This is the left-hand main beam of a robot track's 5,700 mm bed section, and it carries a guide rail along the middle of its top, screwed to steel seats that are welded on. Any of three runner blocks, 635 and 295 mm apart, may press on the rail with 14 kN or lift it with 7 kN, and the beam should bend by no more than about 0.1 mm. Feet are welded to its outer side, the first 70 mm from the free end and the rest every 665 mm; the next section's first foot is 170 mm past the joint. The same side takes cover brackets, each on two M6 screws 18 mm either side of its middle, 76 mm above the beam's underside; the first bracket is 50 mm from the free end and the rest follow every 700 mm. At the same places cross members to the right-hand beam are welded to its inner side, and keep it from rolling on its feet. At the other end a joint plate needs M10 screws 40 and 80 mm from the end and 10 mm dowels at 20 and 60, all 40 mm above the underside. The shop saws, welds and drills; 60 are needed a year.

Stiffness between the feet decides the section. Square S235 tube, 100 x 100 x 10, has a second moment of about 4.53 × 10⁶ mm⁴. With 14 kN midway between feet 665 mm apart it bends by 0.09 mm, counted as simply supported, and the stress is only about 26 MPa. A 6 mm wall would bend by about 0.13 mm.

The 10 mm wall also takes threads directly: a full diameter for the joint's M10 screws and more for the brackets' M6. No nuts are needed inside a closed tube.

The beam is sawn to 5,700 mm. All its holes go through the outer wall only, and they are drilled after welding, so that weld distortion doesn't move them. There are eighteen M6 threads for nine brackets, two M10 threads and two dowel holes. The dowel holes are reamed together with the joint plate, 0.02 mm under 10, so that the pins stay tight in the beam.

CAD program (CadQuery, mm):

```python
"""Long left beam.

The origin is the middle of the tube: x points to the outer side, -y to the joint and z up.
BED_BOTTOM, BED_MID, FISH_Z and BRACKET_SCREW_Z are heights above the floor, which lies 30 below the beam.
"""

import cadquery as cq

BAY, MARGIN = 700, 50
LONG_BAYS = 8
LONG = LONG_BAYS * BAY + 2 * MARGIN
TUBE, TUBE_CORNER = 100, 1.5  # hot-finished to EN 10210, with a corner radius of so many walls
BEAM_WALL = 10
BED_BOTTOM = 30
BED_MID = BED_BOTTOM + TUBE / 2
SPLICE_PIN_D = 10
DOWEL_GRIP = 0.02
FISH_Z = 70
FISH_Y = (40, 80)
FISH_PIN_Y = (20, 60)
SCREW_Y = 18
BRACKET_SCREW_Z = 106


def stations(length):
    """Where a section's cross members and cover brackets lie, from either end."""
    return list(range(MARGIN, length, BAY))


def box_tube(width, height, wall, length):
    outer = cq.Workplane().box(width, length, height).edges("|Y").fillet(TUBE_CORNER * wall)
    inner = (
        cq.Workplane()
        .box(width - 2 * wall, length, height - 2 * wall)
        .edges("|Y")
        .fillet((TUBE_CORNER - 1) * wall)
    )
    return outer.cut(inner)


def beam_bores(length, splice):
    """Holes in a beam's outer side; splice is the end (1: +y) that meets the other section."""
    side = cq.Workplane("YZ", origin=(TUBE / 2, 0, -BED_MID))
    brackets = [(y + d - length / 2, BRACKET_SCREW_Z) for y in stations(length) for d in (-SCREW_Y, SCREW_Y)]
    fish = [(splice * (length / 2 - y), FISH_Z) for y in FISH_Y]
    fish_pins = [(splice * (length / 2 - y), FISH_Z) for y in FISH_PIN_Y]
    return [
        side.pushPoints(points).circle(d / 2).extrude(-BEAM_WALL)
        for points, d in ((brackets, 6), (fish, 10), (fish_pins, SPLICE_PIN_D - DOWEL_GRIP))
    ]


length = LONG
splice = -1

part = box_tube(TUBE, TUBE, BEAM_WALL, length)
for bores in beam_bores(length, splice):
    part = part.cut(bores)

result = part
```
